A worm wheel's toothed rim must drive a customer's 18 mm shaft with a 6 mm key, which enters from the machine's side and ends 32 mm past the wheel's middle; design the hollow shaft between them. Measured both ways from that middle, the rim covers 7.5 mm and has a 38 mm bore with a keyway 6 mm wide and 2.8 mm deep, ball bearings of 30 x 55 x 13 mm start at 10.5 mm and may be touched only on their inner rings, 38 mm across, and the lips of 30 mm oil seals run about 26.5 mm out. It turns at 115 rpm in oil, carries 27 Nm and a side load of 1,580 N at the machine's end, 32 mm out, and 5,000 are needed a year.

Everything here sits on one axis, so the part is turned, from continuously cast ductile iron bar, and its bearing seats and seal tracks are ground. The side load acts 15 mm outside the bearing's middle: 1,580 x 15 / 2,310 mm³ = 10 MPa in the 30 over 18 mm section, before the keyway's notch effect.

The rim's seat is 38.06 mm, a 0.06 mm press fit, and a 43 mm collar stops the rim. Beside that collar a 36 mm shoulder, 0.5 mm long, meets only the bearing's inner ring.

The bore's keyway runs right through so that it can be broached. The rim's key seat lies opposite, where 6.5 mm of wall remains under it; above the keyway there would be 3.7 mm. It also reaches 2.5 mm past the rim's seat, so the key guides the rim before the press fit begins.

Both ends taper to 27.3 mm over 3 mm, so the seal lips slide on uncut.

CAD program (FreeCAD, mm):

```python
"""Hollow shaft."""

import FreeCAD as App
import Part
from FreeCAD import Vector

K5 = 0.01
P9 = 0.03
LEAD_IN = 0.5
OUT_BEARING = (30, 55, 13)
OUT_NOSE_D = 27.3
SEAL_LEAD_IN = 3
WHEEL_KEY = (6, 16, 3.5, 2.8)
BEARING_Z = 10.5
HUB_BORE, HUB_HALF = 18, 32
RIM_BORE = 38
RIM_HALF = 7.5
RIM_GRIP = 0.06
WHEEL_KEY_Z = 2
HUB_COLLAR_D, HUB_SHOULDER_D = 43, 36


def turned(points):
    """An outline (r, z) revolved about z."""
    corners = [Vector(r, 0, z) for r, z in points]
    section = Part.Face(Part.makePolygon(corners + corners[:1]))
    return section.revolve(Vector(0, 0, 0), Vector(0, 0, 1), 360)


def keyway(bore, key, start, end):
    """A hub's keyway on +x."""
    return Part.makeBox(bore / 2 + key[3], key[0], end - start, Vector(0, -key[0] / 2, start))


def make_key(key, grip=0):
    """Lies along z, with its underside on x = 0."""
    r = (key[0] - grip) / 2
    tip = key[1] / 2
    z = tip - r
    section = Part.Wire([
        Part.makeLine(Vector(0, -r, -z), Vector(0, -r, z)),
        Part.Arc(Vector(0, -r, z), Vector(0, 0, tip), Vector(0, r, z)).toShape(),
        Part.makeLine(Vector(0, r, z), Vector(0, r, -z)),
        Part.Arc(Vector(0, r, -z), Vector(0, 0, -tip), Vector(0, -r, -z)).toShape(),
    ])
    return Part.Face(section).extrude(Vector(key[0], 0, 0))


WHEEL_KEY_AT = App.Placement(Vector(WHEEL_KEY[2] - RIM_BORE / 2, 0, WHEEL_KEY_Z), App.Rotation(Vector(0, 0, 1), 180))


def hub_outline():
    nose, journal, seat = (d / 2 for d in (OUT_NOSE_D, OUT_BEARING[0] + K5, RIM_BORE + RIM_GRIP))
    shoulder, collar, z = HUB_SHOULDER_D / 2, HUB_COLLAR_D / 2, BEARING_Z
    return [(nose, -HUB_HALF), (journal, SEAL_LEAD_IN - HUB_HALF), (journal, -z), (shoulder, -z), (shoulder, 0.5 - z), (collar, 0.5 - z), (collar, -RIM_HALF),
            (seat, -RIM_HALF), (seat, RIM_HALF), (shoulder, z), (journal, z), (journal, HUB_HALF - SEAL_LEAD_IN), (nose, HUB_HALF)]


bore = HUB_BORE / 2
hub = turned([(bore, LEAD_IN - HUB_HALF), (bore + LEAD_IN, -HUB_HALF), *hub_outline(), (bore + LEAD_IN, HUB_HALF), (bore, HUB_HALF - LEAD_IN)])
hub = hub.cut(keyway(HUB_BORE, WHEEL_KEY, -HUB_HALF, HUB_HALF))
wheel_key = make_key(WHEEL_KEY, P9)
wheel_key.Placement = WHEEL_KEY_AT
hub = hub.cut(wheel_key)

result = hub
Part.show(result)
```
